This is the moving half of a hatch hinge, outdoors, opening 90° on every flight. Measure from the hinge axis, with the hatch lying open and level.

- Pin: 5.97 thick, 46.1 between head and clip. The fixed half takes 30 of that.
- Bearings: two bought polymer bushes, 6 inside, 8 outside, 6 long including a flange 1 thick and 12 across.
- Hatch panel: 3 thick, its underside 4 above the axis, starting 14 out. The leaf is fixed under it with M4 countersunk screws from above, the first 28 out.
- Outer skin: its inner face lies 7 below the axis from 14 outward.
- Fixed half's mounting plate: 14.2 behind the axis.

A stalled actuator can load one leaf with 460 N at the pin, square to the panel. Two per station, 120 a year.

Between head and clip 16.1 mm is left for this part. Two flanges take 2 mm, so a width of 13.8 mm leaves 0.3 mm of play.

The eye is 14 mm high round an 8 H7 bore. That leaves 3 mm of wall and gives the 12 mm flanges a full face. Each bush goes in 5 mm from its side.

From the eye an arm 8 mm thick runs under the panel to 60 mm, with M4 threads at 28 and 50 mm. Its underside is 4 mm below the axis, clear of the skin. The worst section is the first screw hole: 460 N x 28 mm over (13.8 - 4) x 8² / 6 mm³ gives 123 MPa, about half of what 6061-T6 bears.

It is milled from 6061, because a sheet part could not hold the eye and both bushes in line. Bores are reamed, threads tapped, then it is tumbled and anodised.

CAD program (OpenSCAD, mm):

```openscad
// Hinge leaf.

$fn = 96;

HINGE_X = 24;
HINGE_Z = 18;
LINER_Z = 22;
LEAF_W = 13.8;
LEAF_SCREWS = [52, 74];

top = LINER_Z - HINGE_Z;
end = LEAF_SCREWS[1] - HINGE_X + 10;
eps = 0.01;

function xy(p) = [p[0], p[1]];
function unit(v) = v / norm(v);

// Points of the arc of radius r that rounds corner p between a and b.
function arc(a, p, b, r) =
    let (
        u = unit(a - p),
        v = unit(b - p),
        half = acos(u * v) / 2,
        centre = p + unit(u + v) * r / sin(half),
        from = p + u * r / tan(half) - centre,
        start = atan2(from[1], from[0]),
        sweep = sign(cross(p - a, b - p)) * (180 - 2 * half),
        steps = ceil($fn * abs(sweep) / 360)
    )
    [for (i = [0:steps]) let (t = start + sweep * i / steps) centre + r * [cos(t), sin(t)]];

// A face through corners [x, y] or [x, y, radius].
module rounded(points) {
    n = len(points);
    polygon([
        for (i = [0:n - 1])
            let (p = points[i])
            each len(p) > 2
                ? arc(xy(points[(i + n - 1) % n]), xy(p), xy(points[(i + 1) % n]), p[2])
                : [p]
    ]);
}

module hinge_leaf() {
    difference() {
        rotate([90, 0, 0])
            linear_extrude(LEAF_W, center = true)
                rounded([
                    [-7, -7, 6.5], [6, -7, 6], [11, -top, 6], [end, -top, 2],
                    [end, top], [11, top, 6], [6, 7, 6], [-7, 7, 6.5]
                ]);

        rotate([90, 0, 0])
            cylinder(d = 8, h = LEAF_W + 2 * eps, center = true);  // H7

        for (x = LEAF_SCREWS)
            translate([x - HINGE_X, 0, 0])
                cylinder(d = 4, h = 2 * top + 2 * eps, center = true);
    }
}

hinge_leaf();
```
